Two camera windows in a robot's head are sealed by O-rings, and this plate presses them home. A wiper sweeps across its front. Origin: middle of the plate; x to the right seen from behind, z up.

- Nylon frame behind: recess 169 x 93 mm with a flat floor, 9 mm thick, which takes tapping screws anywhere outside the window seats.
- Windows: noses 56 mm across at x 42 and 40 mm at x −48, both z −6, standing 3 mm out of the floor. Flanges 8 mm larger lie flush in the floor, in seats of 64.5 and 48.5 mm. The O-rings push them outward all round.
- Lamp at x −8, z 28: its 22 mm washer seals on the frame itself.
- Wiper spindle: 5 mm, at x −2, z −36. Its O-ring lies in a 7.4 mm seat in the floor, open to the front, and the plate keeps it in. The blade runs over plate and glass, so nothing may stand proud.
- Outdoors. 80 a year.

The windows' noses stand 3 mm out, so a 3 mm plate ends flush with the glass and the blade meets no step. It is flat 5052 sheet, laser-cut, countersunk in a jig, tumbled and powder coated. At 168 x 92 mm it leaves 0.5 mm all round in the recess.

The window holes are 0.4 mm larger than the noses, so the plate bears on nearly the full width of each flange. An O-ring pushes evenly all round, and screws only at the plate's corners would let its middle bow. So each window has four of its own, at 45° on circles of 84 and 68 mm, outside the seats.

They are countersunk tapping screws of 2.9 mm. The 5.9 mm countersinks are a little wider than the heads, which sink below the blade's path. The lamp gets a 23 mm hole, so that its washer reaches the frame, and the spindle one of 5.6, small enough to keep its O-ring in.

CAD program (CadQuery, mm):

```python
"""Face plate. x is the brief's x, and y is its z plus 944, so the plate's middle is at y = 944. z runs backward: the front is at 0, the back at 3."""

import math
import cadquery as cq

STOUT = 3
FACE = (168, 92)
FACE_Z = 944
FACE_T = STOUT
WINDOWS = {"zoom": (42, 938, 56), "thermal": (-48, 938, 40)}  # x, z, diameter
LAMP_AT = (-8, 972)
WIPER_AT = (-2, 908)
LAMP_ROOM_D = 23  # the lamp's washer seals on the frame itself
WINDOW_SCREW_MARGIN = 28


def circle_of(d, count=4, start=45):
    return [(d / 2 * math.cos(a), d / 2 * math.sin(a)) for a in (math.radians(start + 360 * k / count) for k in range(count))]


FACE_SCREWS = [(x + u, z + v) for x, z, d in WINDOWS.values() for u, v in circle_of(d + WINDOW_SCREW_MARGIN)]

plate = cq.Workplane("XY").moveTo(0, FACE_Z).rect(*FACE).extrude(FACE_T).edges("|Z").fillet(2)
for x, z, d in (*((x, z, d + 0.4) for x, z, d in WINDOWS.values()), (*LAMP_AT, LAMP_ROOM_D), (*WIPER_AT, 5.6)):
    plate = plate.moveTo(x, z).circle(d / 2).cutBlind(FACE_T)

# The front looks toward -z, so its local y runs downward.
front = cq.Workplane(cq.Plane(origin=(0, 0, 0), xDir=(1, 0, 0), normal=(0, 0, -1)))
plate = (
    plate.copyWorkplane(front)
    .pushPoints([(x, -z) for x, z in FACE_SCREWS])
    .cskHole(3.1, 5.9, 90)  # ISO 7050, sunk below the wiper's blade
)

result = plate
```
